Needed: the driven belt pulley for the roll axis of a robot forearm. It sits on the hollow input shaft of a strain wave reducer, and a welding cable runs through its middle.

Datum: end face of the input shaft.
- Shaft end 54 mm in diameter, with a 36 mm bore and six M4 threads on a 45 mm circle, 6.5 mm deep.
- A fixed tube of 34 mm passes through and must not be touched.
- HTD belt of 5 mm pitch, 9 mm wide, its middle 6.5 mm beyond the datum. The motor's pulley has 24 teeth and flanges; the reduction is 40 to 24.
- Motor torque 1.27 N m, three times that at peak. The shaft turns at up to 3,550 rpm.
- 400 a year.

Forty teeth follow from the ratio and give a pitch diameter of 63.7 mm. A stock pulley has no 36 mm bore with a bolt circle round it, so this one is made: a 6061-T6 blank turned in two chuckings, with grooves and holes cut on the mill.

A 4.5 mm deep recess centres it on the 54 mm shaft end. The collar round the recess is 58 mm across, just inside the 58.1 mm circle of the groove bottoms, so the cutter runs out freely.

The toothed part is 12.5 mm long for the 9 mm belt. It has no flanges, because the motor's pulley guides the belt. The 36 mm bore leaves 1 mm round the fixed tube.

Six M4 screws clamp it, their heads sunk 1.5 mm below the face. Their counterbores leave 2.9 mm to the grooves but only 0.8 mm to the bore, which is the thinnest place.

The model, in build123d:

```python
"""J4 pulley."""

import math
from build123d import *

LEAD_IN = 0.5
CLEAR = {3: 3.4, 4: 4.5, 5: 5.5, 6: 6.6, 8: 9, 10: 11, 16: 18}  # holes for screws


def ring(circle, count, start=0):
    return [(circle / 2 * math.cos(math.radians(start + k * 360 / count)), circle / 2 * math.sin(math.radians(start + k * 360 / count))) for k in range(count)]


class Sizes:
    """The named sizes of a unit that comes in several sizes."""

    def __init__(self, **sizes):
        self.__dict__.update(sizes)


WAVE_32 = Sizes(body=115, back=32.5, flange_d=147, flange=11, bolts=ring(132, 12, 15), screw=5, out_d=97, out=25, out_bolts=ring(72, 12, 15), out_screw=5, out_tap=9,
                shaft=44, bore=36, input_d=54, input=39.5, input_bolts=ring(45, 6), pilot=52, dowel=6, dowel_l=16, dowel_spot=(43, 0))
HTD5 = Sizes(pitch=5, width=9, back=1.17, land=0.57, tooth=[(0.58, 1.94), (1.07, 1.61), (1.44, 0.97), (1.6, 0)], groove=3.4, depth=2.2)
J4_TEETH = 40


def outline(corners):
    """A face through corners (u, v, radius)."""
    edges, ends = [], []
    for (a, b, c) in zip(corners[-1:] + corners[:-1], corners, corners[1:] + corners[:1]):
        p, radius = Vector(*b[:2]), b[2]
        back, on = (Vector(*a[:2]) - p).normalized(), (Vector(*c[:2]) - p).normalized()
        half = math.radians(back.get_angle(on)) / 2
        ends.append((p + back * radius / math.tan(half), p + on * radius / math.tan(half), p + (back + on).normalized() * (radius / math.sin(half) - radius)))
    for (start, end, middle), following in zip(ends, ends[1:] + ends[:1]):
        if (start - end).length > 1e-6:
            edges.append(Edge.make_three_point_arc(start, middle, end))
        if (following[0] - end).length > 1e-6:
            edges.append(Edge.make_line(end, following[0]))
    return Face(Wire(edges))


def oblong(a, b, radius):
    """The corners of a slot from centre a to centre b."""
    along = (Vector(*b) - Vector(*a)).normalized() * radius
    across = Vector(-along.Y, along.X)
    return [(p.X, p.Y, radius) for p in (Vector(*a) - along - across, Vector(*b) + along - across, Vector(*b) + along + across, Vector(*a) - along + across)]


def rod(plane, diameter, z0, z1, spot=(0, 0)):
    return Solid.make_cylinder(diameter / 2, abs(z1 - z0), Plane(plane.from_local_coords((*spot, min(z0, z1))), x_dir=plane.x_dir, z_dir=plane.z_dir))


def turned(profile, plane=Plane.XY):
    """The solid of a profile (r, z) or (r, z, corner radius) about the plane's normal."""
    face = Plane.XZ * outline([(*p, 0)[:3] for p in profile])
    return plane * Solid.revolve(face, 360, Axis.Z)


def cut(*solids):
    add(list(solids), mode=Mode.SUBTRACT)


def holes(plane, diameter, z0, z1, spots=((0, 0),)):
    cut(*[rod(plane, diameter, z0, z1, spot) for spot in spots])


def seat(plane, diameter, mouth, floor, spot=(0, 0)):
    """A bore that fits, with a lead-in at its mouth."""
    r, way = diameter / 2, math.copysign(LEAD_IN, floor - mouth)
    cut(turned([(0, mouth), (r + LEAD_IN, mouth), (r, mouth + way), (r, floor), (0, floor)], plane.shift_origin(plane.from_local_coords(spot))))


def pitch_r(belt, teeth):
    return belt.pitch * teeth / (2 * math.pi)


def toothed(belt, teeth, phase=0):
    """The section of a pulley."""
    outside, r = pitch_r(belt, teeth) - belt.land, belt.groove / 2
    groove = outline(oblong((outside - belt.depth + r, 0), (outside + 2, 0), r))
    return Face(Wire.make_circle(outside)).cut(*[Rot(0, 0, phase + k * 360 / teeth) * groove for k in range(teeth)]).face()


J4_PULLEY_L, J4_PULLEY_PILOT, J4_PULLEY_HUB, J4_PULLEY_SINK = 17, 4.5, 58, (7.4, 7)

unit = WAVE_32
with BuildPart() as pulley:
    add(Solid.extrude(toothed(HTD5, J4_TEETH), (0, 0, J4_PULLEY_L - J4_PULLEY_PILOT)))
    add(rod(Plane.XY, J4_PULLEY_HUB, -J4_PULLEY_PILOT, 0))
    seat(Plane.XY, unit.input_d, -J4_PULLEY_PILOT, 0)
    holes(Plane.XY, unit.bore, 0, J4_PULLEY_L)
    holes(Plane.XY, CLEAR[4], 0, J4_PULLEY_L, unit.input_bolts)
    holes(Plane.XY, *J4_PULLEY_SINK, J4_PULLEY_L, unit.input_bolts)

result = pulley.part
```
